- Job: holds one side of the fixed end of a cable chain on the deck of a robot track. One is needed at each side, so 800 a year.
- Datum: the deck's surface, the chain's outer side face, and the axis of its end pin.
- The pin is 24 mm thick and 39.5 mm above the deck. It stands 8.7 mm out of the side face and must stay free to turn.
- The deck has two M8 threads, 38 mm out from the side face and 30 mm to either side of the pin's axis along the track.
- The deck is flat for 60 mm out from the side face. A carriage passes over it, so stay below 100 mm.
- Load: 250 N along the track, reversing with every run, if one side takes the whole chain.
- Surroundings: dust, chips and some coolant.

The pull runs along the track, so the plate that holds the pin should stand in that direction. An L of 5 mm S235 does this: laser cut, bent once with a 7.5 mm inner radius, drilled and painted.

The upright is 100 mm long and 76 mm high. The 250 N act 39.5 mm up, which gives 250 × 39.5 / (5 × 100²/6) = 1.2 MPa. Thickness is therefore a matter of handling and of bearing for the pin, not of strength.

The pin hole is 25 mm, which leaves 1 mm for turning. With the upright 2 mm off the chain's side, the pin passes right through and ends 1.7 mm beyond it. The foot is 52 mm wide and ends 54 mm from the chain, inside the flat deck. Its two 9 mm holes take M8 screws.

The shape is symmetrical along the track, so the same piece turned round serves the other side.

The part in build123d (millimetres):

```python
"""Chain anchor. Its origin is on the deck, under the pin's axis and in the upright's inner face, 2 mm out from the chain's side face.
x runs along the track, y away from the chain, z up."""

from typing import NamedTuple
from build123d import *

POSE = {"E1": 3465, "A1": -8, "A2": -113, "A3": 100, "A4": -5, "A5": 0, "A6": 0}
DECK_Z = 320
CHAIN_PITCH = 162
CHAIN_H = 78
CHAIN_W = 330
CHAIN_PIN = 24
CHAIN_Y = 55
CHAIN_UPPER = 9
CHAIN_LOWER = 18
CHAIN_X = -812
CHAIN_LOW_Z = DECK_Z + CHAIN_H / 2 + 0.5  # the lower run lies on the deck
CHAIN_END_X = POSE["E1"] + CHAIN_X + (CHAIN_LOWER - CHAIN_UPPER) * CHAIN_PITCH
ANCHOR_T, ANCHOR_L, ANCHOR_FOOT, ANCHOR_H = 5, 100, 52, 76
X, Y, Z = Vector(1, 0, 0), Vector(0, 1, 0), Vector(0, 0, 1)
THREAD_PITCH = {4: 0.7, 5: 0.8, 6: 1, 8: 1.25, 10: 1.5, 12: 1.75, 16: 2, 20: 2.5, 24: 3}
CLEARANCE = {4: 4.5, 5: 5.5, 6: 6.6, 8: 9, 10: 11, 12: 13.5, 16: 17.5, 20: 22, 24: 26}
HEAD = {4: (7, 3), 5: (8.5, 4), 6: (10, 5), 8: (13, 6), 10: (16, 8), 12: (18, 10), 16: (24, 14)}  # ISO 4762: head, key


def facing(origin, normal):
    """A frame on a face, with z out of it."""
    return Plane(origin, Y if abs(normal.X) > 0.9 else X - normal * normal.X, normal).location


def grid(w, h):
    return [(x * w / 2, y * h / 2) for x in (-1, 1) for y in (-1, 1)]


class Holes(NamedTuple):
    """Holes from the face `at` inward. kind: drill, flat (a counterbore), ream or tap."""

    at: Location
    points: list
    d: float
    depth: float
    kind: str = "drill"
    fine: float = 0
    tip: bool = False  # ends in the drill's point

    @property
    def pitch(self):
        return self.fine or THREAD_PITCH[self.d]

    @property
    def core(self):
        return round(self.d - self.pitch + 0.01, 1) if self.kind == "tap" else self.d

    @property
    def drilled(self):
        return self.depth + (2 * self.pitch if self.kind == "tap" else 0)

    def places(self):
        return [self.at * Pos(*p) for p in self.points]

    def seen(self, frame):
        return self._replace(at=frame * self.at)

    def solids(self):
        tool = Solid.make_cylinder(self.d / 2, self.depth, Plane.XY.offset(-self.depth))
        if self.kind == "tap":
            tool = tool.fuse(Solid.make_cylinder(self.core / 2, self.drilled, Plane.XY.offset(-self.drilled)))
        if self.tip:
            tool = tool.fuse(Solid.make_cone(0, self.d / 2, 0.3 * self.d, Plane.XY.offset(-self.depth - 0.3 * self.d)))
        return [tool.moved(p) for p in self.places()]


class Bore(NamedTuple):
    """A round cut that rises `depth` from its floor `at`; a ring if it has an inner diameter. fit: its wall locates a mate."""

    at: Location
    d: float
    depth: float
    inner: float = 0
    fit: bool = False

    def solids(self):
        tool = Solid.make_cylinder(self.d / 2, self.depth)
        return [(tool.cut(Solid.make_cylinder(self.inner / 2, self.depth)) if self.inner else tool).moved(self.at)]


class Flat(NamedTuple):
    """A milled face, w x h, with the cutter's corners."""

    at: Location
    w: float
    h: float
    depth: float

    def solids(self):
        tool = Solid.make_box(self.w, self.h, self.depth, Plane((-self.w / 2, -self.h / 2, 0)))
        return [tool.fillet(10, tool.edges().filter_by(Axis.Z)).moved(self.at)]


class Flank(NamedTuple):
    """A wall along x that is milled with the cutter's side, `depth` high over its floor; the air is on +y."""

    at: Location
    length: float
    depth: float

    def solids(self):
        return [Solid.make_box(self.length, 20, self.depth, Plane((-self.length / 2, 0, 0))).moved(self.at)]


class Screws(NamedTuple):
    """A pattern of screws: heads on the face `at`, through `grip` of work."""

    at: Location
    points: list
    d: int
    length: float
    grip: float

    def places(self):
        return [self.at * Pos(*p) for p in self.points]

    def seen(self, frame):
        return self._replace(at=frame * self.at)

    def clear(self, above=0, depth=None):
        return Holes(self.at * Pos(0, 0, above), self.points, CLEARANCE[self.d], depth or self.grip + above + 1)

    def sunk(self, depth, d=None):
        return Holes(self.at * Pos(0, 0, depth), self.points, d or HEAD[self.d][0] + 2, depth, "flat")

    def tapped(self, depth=None):
        return Holes(self.at * Pos(0, 0, -self.grip), self.points, self.d, depth or self.length - self.grip + 2 * THREAD_PITCH[self.d], "tap")


def machine(cuts):
    """Takes faces, bores and holes off the part that is being built."""
    for kinds in ((Bore, Flat, Flank), (Holes,)):
        if tools := [s for cut in cuts if isinstance(cut, kinds) for s in cut.solids()]:
            add(tools, mode=Mode.SUBTRACT)


along_y = lambda y, x=0, z=0, way=-Y: facing((x, y, z), way)
level = lambda z, x=0, y=0, way=Z: facing((x, y, z), way)
ANCHOR_Y = CHAIN_W / 2 + 2
ANCHOR_SCREWS = Screws(level(DECK_Z + ANCHOR_T, CHAIN_END_X, CHAIN_Y), grid(60, 2 * (ANCHOR_Y + 36)), 8, 16, ANCHOR_T)


def bent(plane, points, t, width):
    """A strip t thick, bent round the corners of its middle line with an inner radius of 1.5 t."""
    with BuildPart() as strip:
        with BuildSketch(plane):
            with BuildLine():
                FilletPolyline(*points, radius=2 * t)
            trace(line_width=t)
        extrude(amount=width / 2, both=True)
    return strip.part


ANCHOR_LINE = [(ANCHOR_FOOT, ANCHOR_T / 2), (ANCHOR_T / 2, ANCHOR_T / 2), (ANCHOR_T / 2, ANCHOR_H)]
ANCHOR_CUTS = [Holes(level(ANCHOR_T), [(x, y - ANCHOR_Y) for x, y in ANCHOR_SCREWS.points if y > 0], CLEARANCE[8], ANCHOR_T + 1),
               Holes(along_y(0, 0, CHAIN_LOW_Z - DECK_Z), [(0, 0)], CHAIN_PIN + 1, ANCHOR_T + 1)]

with BuildPart() as anchor:
    add(bent(Plane.YZ, ANCHOR_LINE, ANCHOR_T, ANCHOR_L))
    machine(ANCHOR_CUTS)

result = anchor.part
```
